- Brings the light of three small lamps on a circuit board to the outside of a hair straightener's grip, to show the heat level.
- Datum: x across the arm, y from its hinge, z from the plane where the arms meet.
- Board: upper face at z 8, with a low lamp under each window.
- Windows: at x -5, y 64, 71.5 and 79, each 5.2 mm long in y and 2.0 mm wide, with round ends. The outer skin there is near z 13.2 and slightly arched; the light should end flush with it.
- The housing's inside is near z 10.5 around the windows.
- Dropped in by hand from inside before the board is screwed down; nothing else holds it.
- Cool, sometimes damp. 100,000 a year.

Three loose light pipes would be slow to place by hand, so one bar joins them and they go in together. The material is smoked polycarbonate, injection moulded and parted under the bar.

Each pipe is 5 x 1.8 mm, but 6 x 1.8 mm at y 79, 0.1 mm smaller than its window all round, and tapers toward the outside for release and easy entry. The ends follow the arched skin, so they finish flush when the strip is the right way round. With three equal pipes it would also go in turned end for end: the skin rises about 0.4 mm across each pipe's width, so each end would then stand 0.4 mm proud along one side and 0.4 mm deep along the other. So the pipe at y 79 is the longer one, and a turned strip is stopped by the 5.2 mm window at y 64. The housing's designer is asked to lengthen the window at y 79 by 1 mm, to 6.2 mm, still centred there, through both the shell and the panel over it. Until that is done, the strip can't go in either way round.

The bar is 24 x 2.6 mm and 1.1 mm thick, wider than the windows, so it can't pass out through them. A foot at each end stands on the board and lifts the bar 1.1 mm off it, which leaves room for the lamps. Once the board is screwed down, the strip is trapped between it and the housing, without glue or clips.

The part in OpenSCAD (millimetres):

```openscad
// Light strip.

$fn = 96;

DRAFT = 0.6;
GAP = 0.2;  // between mouldings
RIM = 3.5;
HALF = 14;  // half width at the tip
FAR = 20;  // the hump's side of the handle
SIDE = [[-HALF, RIM], [-13.2, 7.4], [-11, 10.3], [-7.5, 12.4]];
CONTROL_HUMP = concat(SIDE, [[-4, 13.4], [0, 14], [6, 15], [12, 14.9], [16.7, 12], [19.2, 7.8], [FAR, RIM]]);
LIGHT_X = -5;
LIGHT_YS = [64, 71.5, 79];
LIGHT = [5, 1.8];
LONG_LIGHT = 6;  // the last pipe's length: turned end for end, it can't enter the first window
BAR = [2.6, 24, 1.1];  // joins the light pipes
BAR_Z = 9.1;
BOARD_Z = 7;
BOARD_T = 1;
STEPS = 32;  // segments between two points of a spline
eps = 0.01;

// Slopes of the smooth cubic spline through p, from point i - 1 on; the last one is end.
function slopes(p, end, d, c = 0, i = 1) =
    i == len(p) - 1 ? [d - c * end, end] :
    let (
        k = 1 / (4 - c),
        rest = slopes(p, end, k * (3 * (p[i + 1] - p[i - 1]) - d), k, i + 1)
    )
    concat([d - c * rest[0]], rest);

// The point at t = 0..1 between a and b, with the slopes u and v there.
function hermite(a, b, u, v, t) =
    a * (1 + 2 * t) * pow(1 - t, 2) + u * t * pow(1 - t, 2)
    + b * t * t * (3 - 2 * t) + v * t * t * (t - 1);

function spline(p, start, end) =
    let (m = slopes(p, end, start), n = len(p) - 1)
    concat(
        [for (i = [0 : n - 1], s = [0 : STEPS - 1])
            hermite(p[i], p[i + 1], m[i], m[i + 1], s / STEPS)],
        [p[n]]
    );

// The solid form of the arm along the lights, where the hump stands in full.
module arm(hump) {
    n = len(hump) - 1;
    points = concat(
        [hump[0] + [-0.03, -0.6]],  // it starts just under the rim
        [for (i = [1 : n - 1]) hump[i]],
        [hump[n] + [0.03, -0.6]]
    );
    first = norm(points[1] - points[0]);
    last = norm(points[n] - points[n - 1]);
    translate([0, LIGHT_YS[1], 0])
        rotate([90, 0, 0])
            linear_extrude(height = BAR[1], center = true)
                polygon(spline(points, [0.03 * first, first], [0.03 * last, -last]));
}

// A block of w x l at its free end z0, which grows by its draft toward z1.
module rib(x, y, w, l, z0, z1) {
    h = abs(z1 - z0);
    grow = 2 * h * tan(DRAFT);
    translate([x, y, z1])
        mirror([0, 0, z0 < z1 ? 1 : 0])
            linear_extrude(height = h, scale = [w / (w + grow), l / (l + grow)])
                square([w + grow, l + grow], center = true);
}

module light_window(y, length, width, h = 5) {
    hull()
        for (way = [-1, 1])
            translate([LIGHT_X, y + way * (length - width) / 2, BOARD_Z + 3])
                cylinder(h = h, r1 = width / 2, r2 = width / 2 - h * tan(DRAFT));
}

module light_windows() {
    for (i = [0 : 1])
        light_window(LIGHT_YS[i], LIGHT[0], LIGHT[1]);
    light_window(LIGHT_YS[2], LONG_LIGHT, LIGHT[1]);
}

union() {
    intersection() {
        light_windows();
        arm(CONTROL_HUMP);
    }
    rib(LIGHT_X, LIGHT_YS[1], BAR[0], BAR[1], BAR_Z + BAR[2], BAR_Z);
    for (way = [-1, 1])
        rib(LIGHT_X, LIGHT_YS[1] + way * (BAR[1] / 2 - 0.7), BAR[0] - GAP, 1.2, BOARD_Z + BOARD_T, BAR_Z + eps);
}
```
